- Carries the steel worm shaft of a hand-cranked rotary table and sets how deeply the worm meshes.
- Datum: the body's machined face, at the worm's axis.
- Body: a 19 mm H7 bore runs inward, its axis 1.5 mm below the worm's. Two M4 tapped holes lie level with the worm's axis, 14.5 mm to each side.
- Shaft: 9.96 mm journal. A 15.5 mm shoulder bears 26.5 mm inside the face, and a collar of 15 mm bears 11.5 mm outside it. The worm meshes 44.5 mm inside.
- A 21 mm dial turns just beyond the outer end and needs a fixed line to be read against.
- The base's top lies 18 mm below the worm's axis.
- Mesh adjustment: at least 0.1 mm each way, sideways.
- Thrust: 2.5 N m / 18 mm wheel radius = 139 N, both ways.
- Slow hand turning, with oil and chips about. 1,000 a year, at low cost.

At hand speed a steel shaft can run straight in grey iron, so I turn the sleeve from iron bar and save a bush. The reamed 10 mm bore is 38 mm long, about twice the 18 mm by which the worm overhangs it. A 2 mm hole near the outer end lets oil in.

The 18.98 mm spigot is turned 1.5 mm off the bore's axis, to match the body. Its thinnest wall is still 3 mm. The flange has 4.5 x 6.5 mm slots for the M4 screws, which let it turn about 4.9 degrees each way. That shifts the worm sideways by 1.5 x sin 4.9° = 0.13 mm.

The flange is 39 mm across to hold the slots. Left round, it would reach 19.5 mm down and foul the base at 18, so it is milled to 23 mm high.

Both ends are thrust faces. The outer barrel is 21 mm across, flush with the dial, and carries the index line on top.

CAD program (FreeCAD, mm):

```python
"""Sleeve. The origin is on the worm's axis at the point of mesh; z runs outward, with the body's face at z = 44.5, and y points up."""

import math
import FreeCAD as App
import Part
from FreeCAD import Vector

SNUG = 0.02  # locating fit, on the spigot
EDGE = 0.5
TICK_ANGLE = 60
DIAL_TICK_DEEP = 0.15
CRANK_FACE = 44.5
WORM_HOLE = 19
ECCENTRIC = 1.5  # the sleeve's spigot lies under the worm's axis, so that turning the flange in its slots sets the mesh
OIL_HOLE, OIL_AT, OIL_ANGLE = 2, 52.5, 35  # feeds the journal and the collar's thrust face
JOURNAL_D = 10
THRUST_AT = 18
FLANGE_D, FLANGE_W, FLANGE_T, FLANGE_PITCH = 39, 23, 5, 29
FLANGE_HOLE = 4.5
FLANGE_SLOT = 2
DIAL_AT = 56
DIAL_D = 21
SLEEVE_INDEX_L = 4

SPIGOT_AT = Vector(0, -ECCENTRIC, 0)
FLANGE_HOLES = [-FLANGE_PITCH / 2, FLANGE_PITCH / 2]

# turned outlines, as corners (r, z)
SPIGOT_R = (WORM_HOLE - SNUG) / 2
SPIGOT = [(0, THRUST_AT), (SPIGOT_R - EDGE, THRUST_AT), (SPIGOT_R, THRUST_AT + EDGE),
          (SPIGOT_R, CRANK_FACE), (0, CRANK_FACE)]
SLEEVE = [(0, CRANK_FACE), (FLANGE_D / 2 - 0.3, CRANK_FACE), (FLANGE_D / 2, CRANK_FACE + 0.3),
          (FLANGE_D / 2, CRANK_FACE + FLANGE_T - 0.3), (FLANGE_D / 2 - 0.3, CRANK_FACE + FLANGE_T),
          (DIAL_D / 2, CRANK_FACE + FLANGE_T), (DIAL_D / 2, DIAL_AT), (0, DIAL_AT)]
JOURNAL = [(0, THRUST_AT), (JOURNAL_D / 2 + 0.4, THRUST_AT), (JOURNAL_D / 2, THRUST_AT + 0.4),
           (JOURNAL_D / 2, DIAL_AT - 0.4), (JOURNAL_D / 2 + 0.4, DIAL_AT), (0, DIAL_AT)]


def prism(points, height):
    """The closed polygon through the points, extruded outward."""
    return Part.Face(Part.makePolygon(points + points[:1])).extrude(Vector(0, 0, height))


def turned(outline):
    """The outline revolved about z."""
    points = [Vector(r, 0, z) for r, z in outline]
    face = Part.Face(Part.makePolygon(points + points[:1]))
    return face.revolve(Vector(0, 0, 0), Vector(0, 0, 1), 360)


def slot(x):
    """A flange slot along y, centred at that x."""
    r, h = FLANGE_HOLE / 2, FLANGE_SLOT / 2
    wire = Part.Wire([
        Part.Arc(Vector(x + r, h, 0), Vector(x, h + r, 0), Vector(x - r, h, 0)).toShape(),
        Part.LineSegment(Vector(x - r, h, 0), Vector(x - r, -h, 0)).toShape(),
        Part.Arc(Vector(x - r, -h, 0), Vector(x, -h - r, 0), Vector(x + r, -h, 0)).toShape(),
        Part.LineSegment(Vector(x + r, -h, 0), Vector(x + r, h, 0)).toShape(),
    ])
    return Part.Face(wire).extrude(Vector(0, 0, DIAL_AT))


sleeve = turned(SLEEVE)
sleeve = sleeve.common(Part.makeBox(2 * FLANGE_D, FLANGE_W, DIAL_AT, Vector(-FLANGE_D, -FLANGE_W / 2, 0)))
for x in FLANGE_HOLES:
    sleeve = sleeve.cut(slot(x))
sleeve = sleeve.fuse(turned(SPIGOT).translated(SPIGOT_AT)).removeSplitter()
sleeve = sleeve.cut(turned(JOURNAL))

# oil hole, from the axis outward
angle = math.radians(OIL_ANGLE)
sleeve = sleeve.cut(Part.makeCylinder(OIL_HOLE / 2, DIAL_D, Vector(0, 0, OIL_AT),
                                      Vector(math.cos(angle), math.sin(angle), 0)))

# the index vee that is engraved in the rim
half = 2 * DIAL_TICK_DEEP * math.tan(math.radians(TICK_ANGLE / 2))
low = DIAL_AT - SLEEVE_INDEX_L
sleeve = sleeve.cut(prism([Vector(0, DIAL_D / 2 - DIAL_TICK_DEEP, low),
                           Vector(half, DIAL_D / 2 + DIAL_TICK_DEEP, low),
                           Vector(-half, DIAL_D / 2 + DIAL_TICK_DEEP, low)], SLEEVE_INDEX_L))

result = sleeve.removeSplitter()
Part.show(result)
```
